This part hangs the left drive of a 1.4 kg robot under its deck, and also catches the robot when it pitches forward.

Datum: the centre of the gearbox's face, on the axle; x outward, y back, z up. The gearbox is 25 mm across and lies inboard. Its bush, 7 mm across, stands out 2.5 mm, with two M3 threads at y = ±8.5. The deck's underside is at z = 15, with 3.4 mm holes at x = -8.5, y = ±20. The wheel, 76 mm across, and its hub start at x = 5. The floor is at z = -38.

The catch must act between 4 and 6 degrees of pitch, 45 to 55 mm ahead of the axle, and never touch the foot of a 3-degree ramp. Allow 20 N there, and 25 N upward from the wheel at x = 15. Indoors, dusty. One a year.

One piece of 1.9 mm aluminium sheet can do both jobs: laser-cut, bent once and painted.

The upright face takes the motor, with a 7.2 mm hole for the bush. Two ears, 12 mm wide, fold inward under the deck. The 28 mm between them is cut away, because the gearbox reaches up to z = 12.5 and would foul the inside of the bend. The wheel's 25 N bends the two necks: 25 x 14 / (2 x 7.2) = 24 MPa, small for this alloy.

The catch is a toe in the plane of the face, so it needs no second bend and clears the tyre by 3.1 mm. Its round tip is centred 50 mm ahead and ends 4 mm above the floor. It lands at just under 5 degrees and clears the ramp by about 1.4 mm. At 12 mm deep it sees 20 x 28 / 45.6 = 12 MPa where it leaves the face.

CAD program (OpenSCAD, mm):

```openscad
// Left motor bracket. Origin: the middle of the gearbox face. Two ears reach in under the deck, one each side of the motor.
// The toe runs clear of the floor, and takes the weight when the robot reverses hard or a button is pressed.

$fn = 96;
eps = 0.01;

THICK_SHEET = 1.9;
THICK_BEND = 2;
M3_HOLE = 3.4;
WHEEL_D = 76;
AXLE_Z = WHEEL_D / 2;
FACE_PITCH = 17;
MOTOR_BRACKET_W = 52;
MOTOR_BRACKET_DROP = 12;  // below the axle
MOTOR_BRACKET_TOP = 8;    // above the axle
MOTOR_BRACKET_R = 10;
MOTOR_EAR_W = 12;
MOTOR_EAR_L = 13;
MOTOR_BOLT_IN = 8.5;
BUSH_HOLE = 7.2;
MOTOR_BOLT_Y = (MOTOR_BRACKET_W - MOTOR_EAR_W) / 2;
// ahead of the axle, and over the floor: it clears a ramp's foot, and lands in a nod
TOE_AHEAD = 50;
TOE_GAP = 4;
TOE_W = 12;
TOE_ROOT = [18, -4];
BAND_Z = 27;
SLOT_H = 20;
SLOT_UP = 6;
DECK_Z = BAND_Z + SLOT_UP + SLOT_H;

height = DECK_Z - AXLE_Z;

// The points of a quarter turn or less, from one angle to another.
function arc(centre, radius, from, to, steps = 24) = [
    for (i = [0:steps])
        let (a = from + (to - from) * i / steps)
            centre + radius * [cos(a), sin(a)]
];

// A bent angle from its outer corner: one leg runs across to the left, the other down.
module angle_section(across, down, thickness, radius) {
    outer = radius + thickness;
    centre = [-outer, -outer];
    polygon(concat(
        [[0, -down]],
        arc(centre, outer, 0, 90),
        [[-across, 0], [-across, -thickness]],
        arc(centre, radius, 90, 0),
        [[-thickness, -down]]
    ));
}

// The leg that reaches down ahead of the wheel. Origin: the axle; x runs forward.
module motor_toe() {
    hull() {
        translate(TOE_ROOT) circle(d = TOE_W);
        translate([TOE_AHEAD, TOE_GAP + TOE_W / 2 - AXLE_Z]) circle(d = TOE_W);
    }
}

// The face and both ears, seen along the axle.
module bracket_outline() {
    side = MOTOR_BRACKET_W / 2;
    ear = side - MOTOR_EAR_W;
    top = height + 1;
    polygon(concat(
        [[-side, -MOTOR_BRACKET_DROP]],
        arc([side - MOTOR_BRACKET_R, MOTOR_BRACKET_R - MOTOR_BRACKET_DROP], MOTOR_BRACKET_R, 270, 360),
        [[side, top], [ear, top], [ear, MOTOR_BRACKET_TOP],
         [-ear, MOTOR_BRACKET_TOP], [-ear, top], [-side, top]]
    ));
}

difference() {
    intersection() {
        // the bent sheet, down to the floor
        translate([THICK_SHEET, 0, height])
            rotate([90, 0, 0])
                linear_extrude(2 * (TOE_AHEAD + TOE_W), center = true)
                    angle_section(MOTOR_EAR_L + THICK_SHEET, height + AXLE_Z, THICK_SHEET, THICK_BEND);

        translate([-MOTOR_EAR_L - 1, 0, 0])
            rotate([90, 0, 90])
                linear_extrude(MOTOR_EAR_L + THICK_SHEET + 2)
                    difference() {
                        union() {
                            bracket_outline();
                            mirror([1, 0]) motor_toe();
                        }
                        circle(d = BUSH_HOLE);
                        for (side = [-1, 1])
                            translate([side * FACE_PITCH / 2, 0]) circle(d = M3_HOLE);
                    }
    }

    // through the ears
    for (side = [-1, 1])
        translate([-MOTOR_BOLT_IN, side * MOTOR_BOLT_Y, height - THICK_SHEET - eps])
            cylinder(d = M3_HOLE, h = THICK_SHEET + 2 * eps);
}
```
